This is the bar that carries two swinging blades under a rotary mower, turning at 3,000 rpm.

It hangs below a steel flange on the engine's shaft. The flange has a pilot 40 mm in diameter and 8 long, and two M10 threads at 32 mm radius, opposite each other. The blade pivots belong at 165 mm radius, also opposite each other and in line with the threads. Each pivot is a hardened bush with a 16 mm ground spigot, 5.6 mm long and cylindrical over 4.1 of that, that enters the bar from below. A bolt and nut clamp the bush and must not carry the pull.

Blade and pivot hardware together pull outward with 5.7 kN on each side, along a line about 3 mm below the bar's underside. Stones add blows that nobody can put a number on. Imbalance shakes the engine's bearings, so the two halves must match. It lives in wet grass. Plan for 400 a year.

The steady pull alone could bring S235 to 93% of its yield, and the unknown blows come on top, so they decide the material. I take flat S355, 6.35 mm thick, which yields at half as much again as S235. It is also thicker than the spigot is long, so the clamping nut closes on the bar and not on the spigot's end.

The outline is laser cut. It tapers from 92 mm wide at the centre to ends of 22 mm radius, and one half mirrors the other for balance. Beside the pivot hole, the weakest section, 28 × 6.35 mm remains, so 5.7 kN gives 32 MPa in tension. The pull also runs 6.2 mm below the middle of the bar's thickness and bends it with 35 N m, which adds 187 MPa if this section takes it all. The sum, 219 MPa, is 62% of the yield of S355; the rest is left for the blows.

The pivot holes are drilled and reamed to 16 mm, because a laser-cut edge is too rough to seat a ground spigot. The spigot bears on about 4.1 mm of its length, at 87 MPa. The centre hole is 40.3 mm for the pilot, and two 11 mm holes take the M10 bolts. Zinc plating keeps the rust off. The reamed holes are plugged for it, because 8 µm of zinc on the wall would close them by 16 µm, nearly the whole H7 tolerance of 18.

The model, in build123d:

```python
"""Blade carrier."""

import math
from build123d import *

HEAVY_T = 6.35
CLEAR = {3: 3.4, 4: 4.5, 5: 5.5, 6: 6.6, 8: 9, 10: 11}  # clearance holes, by thread
PIVOT_R = 165
ADAPTER_D = 40
CARRIER_BOLT_R, CARRIER_W, CARRIER_END_R = 32, 84, 22
SPIGOT_D = 16


def hull(*circles):
    """The outline of a band drawn round circles (x, y, radius), which are given anticlockwise."""
    runs = []
    for (x0, y0, r0), (x1, y1, r1) in zip(circles, circles[1:] + circles[:1]):
        a = math.atan2(y1 - y0, x1 - x0) - math.acos((r0 - r1) / math.hypot(x1 - x0, y1 - y0))
        runs.append([(x + r * math.cos(a), y + r * math.sin(a)) for x, y, r in ((x0, y0, r0), (x1, y1, r1))])
    with BuildSketch() as outline:
        with BuildLine():
            for (a, b), (c, _) in zip(runs, runs[1:] + runs[:1]):
                TangentArc(b, c, tangent=Line(a, b) % 1)
        make_face()
    return outline.sketch


with BuildPart() as carrier:
    with BuildSketch():
        add(hull((0, 0, CARRIER_W / 2 + 4), (PIVOT_R, 0, CARRIER_END_R)))
        mirror(about=Plane.YZ)
        Circle(ADAPTER_D / 2 + 0.15, mode=Mode.SUBTRACT)
        with PolarLocations(CARRIER_BOLT_R, 2):
            Circle(CLEAR[10] / 2, mode=Mode.SUBTRACT)
        with PolarLocations(PIVOT_R, 2):
            Circle(SPIGOT_D / 2, mode=Mode.SUBTRACT)  # reamed H7
    extrude(amount=HEAVY_T)

result = carrier.part
```
